This is the turning half of a rover's shoulder: it takes torque from a gear and passes it to the leg, 5 N m in normal use and 15 N m at peak, at 1 rpm. Datum is the outer face of the outboard bearing, outward positive. Two 40 x 50 x 6 mm bearings lie from 0 to -6 and from -7 to -13. A separate clamp bears on the inboard inner ring, drawn up by nine M3 screws on a 17 mm circle. The gear's 11 mm bore, from -23 to -25, must run true to the bearings. A dust lip for a 54 mm shaft runs from 1.9 to 5.4. The leg seats at 7.5, centred by a 12 mm bore and held by eight M2 screws on a 48 mm circle, at 30, 67.5, 112.5 and 157.5 degrees to either side of the leg. The clamp turns the potentiometers that read the leg's angle, so a 1.5 mm dowel clocks each of the two: both stand opposite the leg, the leg's 23.5 mm from the axis and the clamp's 16 mm. A 5 mm shaft passes through the centre, and steps down to 3 mm in a 3 x 7 x 3 mm bearing that ends at 9. Low mass counts. Eight are needed a year.

Gear and bearings must share one axis, so the 40 mm journal, the seal's land and a long 11 mm spigot for the gear are turned in one chucking. The journal stops 0.3 mm short of the inboard ring's face. The clamp therefore presses on the ring, and a measured shim in the gap sets the preload.

7075 aluminium keeps it light, but bare aluminium would wear under a dusty lip. I hard-anodise the 54 mm land and polish it, which saves a separate steel sleeve.

From the leg's side a pocket is turned out between a 12 mm boss and a 35 mm bore. It leaves 2.5 mm of wall under the outboard bearing and an 8.7 mm floor for the nine M3 threads. The boss centres the leg and holds the small bearing. Two dowel holes fix the angle of the leg and of the clamp.

CAD program (build123d, mm):

```python
"""Shoulder output. z runs outward, and z = 0 lies 4 mm inboard of the brief's datum, which is z = 4 here."""

from math import cos, hypot, radians, sin
from build123d import *

K5 = 0.003  # on the radius of the k5 journal; its shoulder and the clamp carry the thrust
PILOT = 0.003  # radial play of the spigot in the gear's bore; it is turned to suit the measured bore
BOND = 0.015
SEAT_683 = 3.5 + BOND
SHIM = 0.3  # preloads the bearings; chosen at assembly in steps of 0.01, 0.01 to 0.02 under the measured gap
CAP_PILOT, OUTPUT_TOP = 6, 13  # the boss that holds the centre shaft's bearing and centres the leg, whose end is a cap
OUTPUT_FACE, OUTPUT_BACK, OUTPUT_POCKET = 11.5, -9 + SHIM, (CAP_PILOT - BOND, 17.5, 0)  # the pocket's radii and floor
SHOULDER_OUTPUT = [(2.75, -21), (5.5 - PILOT, -21, 0.3), (5.5 - PILOT, OUTPUT_BACK), (20 + K5, OUTPUT_BACK, 0.5), (20 + K5, 4), (21.5, 4), (21.5, 5), (27, 5, 0.3),
                   (27, OUTPUT_FACE, 0.8), (CAP_PILOT - BOND, OUTPUT_FACE), (CAP_PILOT - BOND, OUTPUT_TOP, 0.3), (SEAT_683, OUTPUT_TOP, 0.3),
                   (SEAT_683, OUTPUT_TOP - 3), (2.75, OUTPUT_TOP - 3)]  # its spigot passes through the clamp and centres the gear
DOWEL_D = 1.5
DOWEL_DEPTH = 3
CLAMP_DOWEL = (-16, 0)
CAP_DOWEL = (-23.5, 0)
FLEX_BOLTS = (8.5, 9)
CAP_SCREW_R = 24
CAP_SCREWS = [s * a for a in (30, 67.5, 112.5, 157.5) for s in (1, -1)]


def polar(r, angle):
    return r * cos(radians(angle)), r * sin(radians(angle))


def circle_of(r, angles):
    """Places on a circle: at the given angles, or so many evenly spaced."""
    return [polar(r, a) for a in ([360 * k / angles for k in range(angles)] if isinstance(angles, int) else angles)]


def corners(rows):
    """A turned outline with its chamfers worked in."""
    points = []
    for before, (r, z, *size), after in zip(rows[-1:] + rows, rows, rows[1:] + rows):
        for other in (before, after) if size else ():
            share = size[0] / hypot(other[0] - r, other[1] - z)
            points.append((r + share * (other[0] - r), z + share * (other[1] - z)))
        if not size:
            points.append((r, z))
    return points


def half_section(rows):
    return Face(Wire.make_polygon([(r, 0, z) for r, z in corners(rows)]))


def ring_rows(inner, outer, z0, z1, *edge):
    return [(inner, z0, *edge), (outer, z0, *edge), (outer, z1, *edge), (inner, z1, *edge)]


def rounds(places, d, z):
    """Circles of diameter d at height z."""
    with BuildSketch(Plane.XY.offset(z)) as sketch:
        with Locations(*places):
            Circle(d / 2)
    return sketch.sketch


CUT = Mode.SUBTRACT

with BuildPart() as output:
    revolve(half_section(SHOULDER_OUTPUT), Axis.Z)
    revolve(half_section(ring_rows(*OUTPUT_POCKET, OUTPUT_FACE)), Axis.Z, mode=CUT)
    with PolarLocations(*FLEX_BOLTS):
        Hole(3 / 2)
    with Locations(*circle_of(CAP_SCREW_R, CAP_SCREWS)):
        Hole(2 / 2)
    with Locations(CAP_DOWEL):
        Hole(DOWEL_D / 2 + 0.05)
    extrude(rounds([CLAMP_DOWEL], DOWEL_D, OUTPUT_BACK), DOWEL_DEPTH, mode=CUT)

result = output.part
```
